- Holds two drone batteries in their bay, and frees both with a quarter turn by a gloved hand. It must stay put at both ends of the turn.
- Datum: pivot axis on the seat face, z pointing rearward out of the bay; angles anticlockwise seen from behind, 0° pointing left across the packs.
- Packs: inner faces 8 mm either side of the axis, rear faces 0.3 mm in front of the seat.
- Seat, 15 mm across: a lug 2.5 mm high at radius 4.9 to 7.3, from 70° to 110°; two ribs 0.5 mm high with 25° flanks at 225° and 315°.
- Pivot: 5 mm shoulder screw, with the underside of a washer 15 mm across at z 11.
- A spring of 9.5 mm outside diameter presses on it with 28 N at 7.1 mm length.
- Each pack may push back with 40 N (1.35 kg at 3 g).
- Outdoor spray. 100 a year.

A bar that turns about its middle can hold both packs at once. It is 46 mm long, so it overlaps each pack by 15 mm, and 11 mm wide, so upright its arms clear both by 2.5 mm. Its 15 mm hub clears them by 0.5 mm.

It is sintered in PA12, so bar, spring pocket and the grooves underneath come in one piece without tooling. At 6 mm thick, 40 N at the tip gives about 40 x 15.5 / 43 = 14 MPa beside the hub, where the stop groove thins the bar; that is well within the nylon.

Underneath, a curved groove of 132° runs over the 40° lug and stops the turn at both ends. Three V-grooves, 90° apart, drop over the two ribs in either position.

The hub is 10.2 mm high. That leaves 0.8 mm under the washer: enough to ride over the 0.5 mm ribs, and after that the washer stops a pushing pack, not the spring. The lower edges are chamfered 1.2 mm, to push a pack its last bit home.

The part in CadQuery (millimetres):

```python
"""Battery latch. A turn button across both packs; upright, it lets them pass. Its spring clicks it over the seat's ribs at both ends."""

import math
import cadquery as cq

LATCH_L = 46
LATCH_D = 15
LATCH_T = 10.2
LATCH_TURN = 90
LATCH_LUG = 40
DETENTS = (225, 315)
DETENT_H = 0.5
DETENT_SLOPE = 25
LATCH_COIL, LATCH_SEAT = (1, 9.5, 3, 13), 3.9  # wire, outside, working coils, free length: 28 N as fitted


def detent_ribs(angles, inner, outer):
    """Shallow ridges that run outward on z = 0."""
    foot = DETENT_H / math.tan(math.radians(DETENT_SLOPE))
    rib = (
        cq.Workplane("YZ", origin=(inner, 0, 0))
        .polyline([(-foot, 0), (foot, 0), (0, DETENT_H)])
        .close()
        .extrude(outer - inner)
    )
    ribs = cq.Workplane("XY")
    for angle in angles:
        ribs = ribs.add(rib.rotate((0, 0, 0), (0, 0, 1), angle))
    return ribs


def latch_sector(start, angle, inner, outer, height):
    return (
        cq.Workplane("XZ")
        .moveTo(inner, 0)
        .lineTo(outer, 0)
        .lineTo(outer, height)
        .lineTo(inner, height)
        .close()
        .revolve(angle, (0, 0, 0), (0, 1, 0))
        .rotate((0, 0, 0), (0, 0, 1), start)
    )


latch = (
    cq.Workplane("XY")
    .slot2D(LATCH_L, 11)
    .extrude(6)
    .faces(">Z").edges().fillet(2)
    .faces("<Z").edges().chamfer(1.2)  # pushes a pack its last millimetre
    .union(cq.Workplane("XY").circle(LATCH_D / 2).extrude(LATCH_T))
    .faces(">Z").workplane(origin=(0, 0, 0))
    .cboreHole(5.3, LATCH_COIL[1] + 0.7, LATCH_T - LATCH_SEAT)
)
ribs = detent_ribs(sorted({angle - turn for angle in DETENTS for turn in (0, LATCH_TURN)}), 4, LATCH_D / 2 + 0.5)
for rib in ribs.vals():
    latch = latch.cut(cq.Workplane(obj=rib))
latch = latch.cut(
    latch_sector(90 - LATCH_TURN - LATCH_LUG / 2 - 1, LATCH_TURN + LATCH_LUG + 2, 4.6, LATCH_D / 2 + 0.2, 2.8)
)

result = latch
```
